- Intermediate gear of a five-stage micro servo. It shares the output's axis but turns faster than the output, so it must run freely on the output spindle, ground to 1.685 mm.
- Heights from the gear deck, z = 0. It stands on a ledge at z = 0.7, 3.3 mm inside and 4.8 mm outside diameter. The output gear rests on top of it at z = 3.1, with a 0.3 mm fillet where that gear meets the spindle.
- Driven by an 11-tooth pinion, z = 0.55 to 1.6; reduction 40:11.
- Drives a 34-tooth wheel, z = 1.65 to 2.95; reduction 34:17.
- Both mates: module 0.15, 25 degrees, on an axis 3.8 mm away.
- Surrounding wall: radius 3.15.
- At stall it carries about 34 mN m; unloaded speed is about 1,120 rpm.
- Make 5,000 a year.

Two mates on the same axis, one above the other, call for a 40-tooth wheel below and a 17-tooth pinion above. The wheel is 6.15 mm across, which just clears the 3.15 mm wall radius.

The spindle needs a 1.7 mm bore. Seventeen teeth leave 0.3 mm of metal between that bore and the pinion's root, which is why the pinion is moulded in one with the wheel from stainless 420 powder, then hardened.

The wheel is 0.8 mm thick and ends at z = 1.5, 0.15 mm below the driven wheel that passes over it. The pinion runs on to z = 3.1, so its end face carries the output gear.

The upper end of the bore has a 0.25 mm chamfer, which leaves only 0.05 mm under the teeth at the very end. With the 0.08 mm chamfer used at the lower end, the gear would ride on the spindle's fillet instead of seating flat.

The model, in FreeCAD:

```python
"""Gear 3."""

import math
import FreeCAD as App
import Part
from FreeCAD import Vector

MESHES = [
    (0.12, 9, 24, 0.3, 0, 0.03),  # motor to gear 1
    (0.12, 10, 46, 0.35, 0, 0.03),  # gear 1 to gear 2
    (0.15, 11, 40, 0.4, 0, 0.025),  # gear 2 to gear 3
    (0.15, 17, 34, 0.45, 0.015, 0),  # gear 3 to gear 4
    (0.2, 10, 28, 0.3, 0.01, 0),  # gear 4 to the output
]
MAIN_CENTRES = 3.8  # of the last three meshes; the wheels' shift makes up the difference
PRESSURE_ANGLE, ROOT_CLEARANCE = 25, 0.03
PINION_ADDENDUM, WHEEL_ADDENDUM, ROOT_FILLET = 0.9, 1.05, 0.35  # in modules
CENTRES = [m * (z1 + z2) / 2 for m, z1, z2, *_ in MESHES[:2]] + [MAIN_CENTRES] * 3
LONG_BORE = 0.794
SHORT_BORE = 0.5
SPINDLE_D = 1.7
GEARS = {
    1: (SHORT_BORE, (0.78, 1.28), (0.05, 0.78), (0, 1.38)),
    2: (LONG_BORE, (0.1, 0.55), (0.55, 1.6), (0, 1.65)),
    3: (SPINDLE_D, (0.7, 1.5), (1.5, 3.1), (0.7, 3.1)),
    4: (LONG_BORE, (1.65, 2.95), (2.95, 5.37), (1.65, 5.42)),
}
BORE_CHAMFER = 0.08


def polar(r, angle):
    return Vector(r * math.cos(math.radians(angle)), r * math.sin(math.radians(angle)), 0)


FILLET_ROOM = 0.25  # chamfer in gear 3


def involute(angle):
    return math.tan(angle) - angle


def mesh_teeth(mesh):
    """For pinion and wheel: module, teeth, tooth thickness, root radius and tip radius."""
    module, z1, z2, shift, thin_1, thin_2 = MESHES[mesh]
    pressure, centres = math.radians(PRESSURE_ANGLE), CENTRES[mesh]
    working = math.acos(module * (z1 + z2) / 2 * math.cos(pressure) / centres)
    wheel_shift = (involute(working) - involute(pressure)) * (z1 + z2) / 2 / math.tan(pressure) - shift
    tip_1, tip_2 = module * (z1 / 2 + shift + PINION_ADDENDUM), module * (z2 / 2 + wheel_shift + WHEEL_ADDENDUM)
    thickness = lambda x: module * (math.pi / 2 + 2 * x * math.tan(pressure))
    return ((module, z1, thickness(shift) - thin_1, centres - tip_2 - ROOT_CLEARANCE, tip_1),
            (module, z2, thickness(wheel_shift) - thin_2, centres - tip_1 - ROOT_CLEARANCE, tip_2))


def root_fillet(flank, radius):
    """The fillet's centre and the flank's parameter where it touches; the gap's floor is square to x."""
    edge = flank.toShape()
    low, high = flank.FirstParameter, flank.LastParameter
    floor_x = edge.valueAt(low).x
    for _ in range(60):
        middle = (low + high) / 2
        tangent = edge.tangentAt(middle)
        centre = edge.valueAt(middle) + Vector(tangent.y, -tangent.x, 0) * radius
        if centre.x - radius < floor_x:
            low = middle
        else:
            high = middle
    return centre, middle


def toothed_plan(module, teeth, thickness, root, tip):
    """Involute spur teeth, with a tooth on +x; below the base circle the flanks are radial."""
    pressure = math.radians(PRESSURE_ANGLE)
    base = module * teeth / 2 * math.cos(pressure)
    half_gap = lambda r: 180 / teeth - math.degrees(thickness / (module * teeth) + involute(pressure) - involute(math.acos(min(1, base / r))))
    top = tip + ROOT_CLEARANCE
    radii = [root + (top - root) * k / 8 for k in range(9)]

    points = [polar(r, half_gap(r)) for r in radii]
    flank = Part.BSplineCurve()
    flank.interpolate(points)
    radius = min(ROOT_FILLET * module, 2 * points[0].y / 2.1)
    centre, touch = root_fillet(flank, radius)
    start, end = Vector(points[0].x, centre.y, 0), flank.value(touch)
    outward = (start + end) * 0.5 - centre
    outward.normalize()

    floor = Part.makeLine(Vector(start.x, -start.y, 0), start)
    corner = Part.Arc(start, centre + outward * radius, end).toShape()
    side = flank.toShape(touch, flank.LastParameter)
    cap = Part.Arc(points[-1], Vector(top, 0, 0), polar(top, -half_gap(top))).toShape()
    other_side, other_corner = [e.mirror(Vector(0, 0, 0), Vector(0, 1, 0)) for e in (side, corner)]
    gap = Part.Face(Part.Wire([floor, corner, side, cap, other_side, other_corner]))

    # the circle starts in a gap, so that every tooth tip is one arc
    axis = Vector(0, 0, 1)
    disc = Part.Face(Part.Wire(Part.makeCircle(tip))).rotated(Vector(0, 0, 0), axis, 180 / teeth)
    gaps = [gap.rotated(Vector(0, 0, 0), axis, (k + 0.5) * 360 / teeth) for k in range(teeth)]
    return disc.cut(gaps).Faces[0]


def pinion_plan(mesh):
    return toothed_plan(*mesh_teeth(mesh)[0])


def wheel_plan(mesh):
    return toothed_plan(*mesh_teeth(mesh)[1])


def prism(plan, z0, z1):
    return plan.translated(Vector(0, 0, z0)).extrude(Vector(0, 0, z1 - z0))


def gear_blank(n):
    """Wheel and pinion, from z = 0 at the hub's lower end."""
    _, wheel, pinion, hub = GEARS[n]
    lower, upper = [prism(plan, z0 - hub[0], z1 - hub[0])
                    for plan, (z0, z1) in ((wheel_plan(n - 1), wheel), (pinion_plan(n), pinion))]
    return lower.fuse(upper)


def bore_chamfers(n):
    """At the lower and the upper end; gear 3 makes room for the spindle's fillet."""
    return BORE_CHAMFER, FILLET_ROOM if n == 3 else BORE_CHAMFER


def chamfered_bore(r, height, lower, upper):
    profile = Part.makePolygon([
        Vector(0, 0, 0),
        Vector(r + lower, 0, 0),
        Vector(r, 0, lower),
        Vector(r, 0, height - upper),
        Vector(r + upper, 0, height),
        Vector(0, 0, height),
        Vector(0, 0, 0),
    ])
    return Part.Face(profile).revolve(Vector(0, 0, 0), Vector(0, 0, 1), 360)


n = 3

bore, *_, hub = GEARS[n]
result = gear_blank(n).cut(chamfered_bore(bore / 2, hub[1] - hub[0], *bore_chamfers(n)))
Part.show(result)
```
